To vaporise samples, the inlet tube of a gas chromatograph must be heated evenly to as much as 400 °C by a 100 W cartridge, 6.5 mm in diameter and 34 mm long, under control of a 3.2 x 25 mm sensor. The part that spreads this heat surrounds the tube's 12 mm outside and is clamped between a shoulder above and a nut 43 mm below it, inside a 38 mm hole through the oven's insulation. Cartridge and sensor go in from above, where their leads rise on opposite sides of the tube, and 2,000 sets are built a year.

Even heat from a cartridge on one side needs a good conductor, so the block is aluminium. At 400 °C the alloy loses its temper and yields a little in its clamp, but it has nothing else to carry.

It is a turned cylinder of 36 mm, which leaves 1 mm all round in the hole, and 43 mm long to fill the space between shoulder and nut. The bore is 12.1 mm, so the block slides on by hand. When hot, it would grow about 0.1 mm more in length than the steel tube, but shoulder and nut hold it, so the soft metal yields at its ends. After the first full heat the block is therefore up to 0.1 mm loose when cold, and tightening the nut again would only repeat this. The nut still carries the block, and the heat reaches the tube through the bore.

Both pockets are drilled from the top, 11.5 mm from the axis. The heater's pocket is 34 mm deep, with 2.2 mm of metal towards the tube and 3.2 mm outside. The sensor sits opposite, where it reads the block and not the cartridge. At about 0.1 kg, the block warms by roughly 1 K per second at full power.

The model, in FreeCAD:

```python
"""Heater block."""

import FreeCAD as App
import Part
from FreeCAD import Vector

DOWN = Vector(0, 0, -1)


def holes(points, way, d, length):
    """Cylinders from these points along a way."""
    return [Part.makeCylinder(d / 2, length, Vector(*p), way) for p in points]


EDGE = 0.3
BLOCK_Z = (19, 62)
BLOCK_D, BORE_D = 36, 12.1
BLOCK_POCKETS = [((11.5, 0), 6.5, 34), ((-11.5, 0), 3.2, 25)]  # cartridge heater and sensor

end = BLOCK_Z[1] - BLOCK_Z[0]

# The outside, with its edges broken
heater = Part.makeCylinder(BLOCK_D / 2, end)
rims = [e for e in heater.Edges if isinstance(e.Curve, Part.Circle)]
heater = heater.makeChamfer(EDGE, rims)

cuts = holes([(0, 0, end)], DOWN, BORE_D, end)
for spot, d, depth in BLOCK_POCKETS:
    cuts += holes([(*spot, end)], DOWN, d, depth)

result = heater.cut(cuts)
Part.show(result)
```
